The crew needs something to grab on each flank of our tracked vehicle when they steady it on a ramp or haul it over a sill. Please design that handle.

It mounts on a flat 6 mm aluminium plate with two 6.6 mm holes, 60 mm apart. Screws come from behind the plate. The track's outer edge runs 34 mm outboard of the plate's outer face, and the hand must stay outside it. To pass doorways, nothing may stand more than 85 mm off that face.

A gloved hand must fit behind the grip. Assume a 300 N outward pull at the point furthest from the feet. The handle lives in rain, mud and grit, and gets knocked against door frames. Quantity: 80 a year.

A bent rod does this in one piece, with no joints to trap mud. I use 14 mm stainless 304, which needs no coating that door frames would scrape off.

Both legs rise square from the plate, turn through a 21 mm bend and reach 68 mm from the feet, where a half-round end of 30 mm radius joins them. The rod's centre line is 77 mm off the plate. That leaves 70 mm behind the grip for a glove, puts the grip 36 mm outside the track's edge, and keeps the outside at 84 mm, within the 85 mm allowed.

The track sets that height. Gloved fingers are about 30 mm thick, so behind the grip they stay some 6 mm outside the track's edge. A centre line at 57 mm would still leave 50 mm behind the grip, but only 16 mm of that outside the track's edge: the fingers would reach some 14 mm inside it, where the running track can catch them.

The far end is 98 mm from the feet. A 300 N pull there gives each foot 300 × 0.098/2 = 14.7 N m. The rod with its tapped hole has a section modulus of 260 mm³, so the stress is 57 MPa, about a quarter of yield.

Each foot is tapped M6, 10 mm deep, for the screws from behind. That pull loads each screw with about 14.7/0.007 + 300/2 = 2250 N.

The part in CadQuery (millimetres):

```python
"""Handle."""

import cadquery as cq

HANDLE_SPAN = 60
HANDLE_LEG = 68
HANDLE_OUT = 77  # leaves 36 between the track's edge and the grip
HANDLE_D = 14
HANDLE_BEND = 21
HANDLE_THREAD = 10
PITCH = {3: 0.5, 4: 0.7, 5: 0.8, 6: 1.0, 8: 1.25, 10: 1.5}
TAP_DRILL = {3: 2.5, 4: 3.3, 5: 4.2, 6: 5.0, 8: 6.8, 10: 8.5}


def drilled(body, points, d, depth):
    return body.cut(cq.Workplane("XY").pushPoints(points).circle(d / 2).extrude(depth))


def tapped(body, points, d, depth):
    """A blind thread, and the core hole that runs on under it."""
    body = drilled(body, points, d, depth)
    return drilled(body, points, TAP_DRILL[d], depth + 3 * PITCH[d])


half, r, out = HANDLE_SPAN / 2, HANDLE_BEND, HANDLE_OUT
path = (
    cq.Workplane("XZ", origin=(0, -half, 0))
    .moveTo(0, 0)
    .lineTo(0, out - r)
    .tangentArcPoint((r, out), relative=False)
    .lineTo(HANDLE_LEG, out)
)
leg = cq.Workplane("XY", origin=(0, -half, 0)).circle(HANDLE_D / 2).sweep(path)
grip = (
    cq.Workplane("YZ", origin=(HANDLE_LEG, 0, out))
    .moveTo(-half, 0)
    .circle(HANDLE_D / 2)
    .revolve(180, (0, 0, 0), (0, 1, 0))
)
handle = grip.union(leg).union(leg.mirror("XZ"))
handle = tapped(handle, [(0, -half), (0, half)], 6, HANDLE_THREAD)

result = handle
```
